A mixer's paddle shaft is freed for washing by pulling a short pin out through the trough's end wall by hand; this is that pin. Distances are from the trough's middle, along the axis. The shaft has a 15 mm socket from 136 to 172 mm, flared to 18 mm over its outermost 2.6 mm and crossed at 153 mm by an M6 screw that passes through the axis. A rubber seal with a 19.6 mm lip sits from 180 to 187 mm, and a ball bearing of 20 mm bore and 28.6 mm inner-ring diameter from 189 to 203 mm. The welded trough may come out 1 mm long or short. The bearing end takes 450 N radially, in meat juice, salt and detergent. 1,500 a year.

The pin has to find its way blind through bearing, seal and socket, so every step has a lead-in. The nose grows from 8 mm to 14.95 mm over 6 mm and lifts the shaft into line. A cone from 17.5 to 19.98 mm opens the seal's lip without cutting it.

The 19.98 mm journal slides in the bearing, and the 14.95 mm part fits the socket with 0.05 mm of play. Where the socket grips it, 450 N acts on a 27 mm lever and gives 37 MPa. About a third of that moment is left at the cross hole, whose weaker section sees roughly 70 MPa.

The cross hole is 9 mm for a 6 mm screw. The pin can therefore shift 1.5 mm each way and take up the trough's length error. A 23 mm head, to pull by, stands 1 mm off the bearing for the same reason.

It is turned from 304 bar, with the head faced in a second set-up and the hole drilled.

The model, in CadQuery:

```python
"""Idle stub."""

import cadquery as cq

TUB_L = 360
IDLE_T = 2
IDLE_X = TUB_L / 2 + IDLE_T
JOURNAL = 20
BOSS_L = 21
HEAD_X = IDLE_X + BOSS_L
HEAD_D, HEAD_L = 23, 7  # the head's diameter, and its reach from the bearing's face, gap included
HEAD_GAP = 1  # the idle stub floats in its bearing, so that the tub may come out longer or shorter
BREAK = 0.5  # chamfer on turned edges
FIT = 0.02
SLIP = 0.05
SOCKET_D = 15
NOSE_X, NOSE_D, NOSE_L = 138, 8, 6  # pointed tip of the idle stub, which lifts the rotor into line
CONE_X, CONE_D, CONE_L = 174, 17.5, 3  # its lead-in for the seal
LOCK_X = 153
NOSE_HOLE = 9


def turned(profile):
    """A solid about z, from corners (diameter, z)."""
    return (
        cq.Workplane("XZ")
        .polyline([(d / 2, z) for d, z in profile])
        .close()
        .revolve(360, (0, 0, 0), (0, 1, 0))
    )


def idle_stub_profile():
    """The stub is drawn along z, with z = 0 at the tub's middle."""
    head, end = HEAD_X + HEAD_GAP, HEAD_X + HEAD_L
    return [
        (NOSE_D, NOSE_X), (SOCKET_D - SLIP, NOSE_X + NOSE_L), (SOCKET_D - SLIP, CONE_X), (CONE_D, CONE_X), (JOURNAL - FIT, CONE_X + CONE_L),
        (JOURNAL - FIT, head), (HEAD_D, head), (HEAD_D, end - BREAK), (HEAD_D - 2 * BREAK, end)]


profile = idle_stub_profile()
stub = turned([(0, NOSE_X), *profile, (0, profile[-1][1])])
lock_hole = (
    cq.Workplane("XZ", origin=(0, 0, LOCK_X))
    .circle(NOSE_HOLE / 2)
    .extrude(HEAD_D, both=True)
)

result = stub.cut(lock_hole)
```
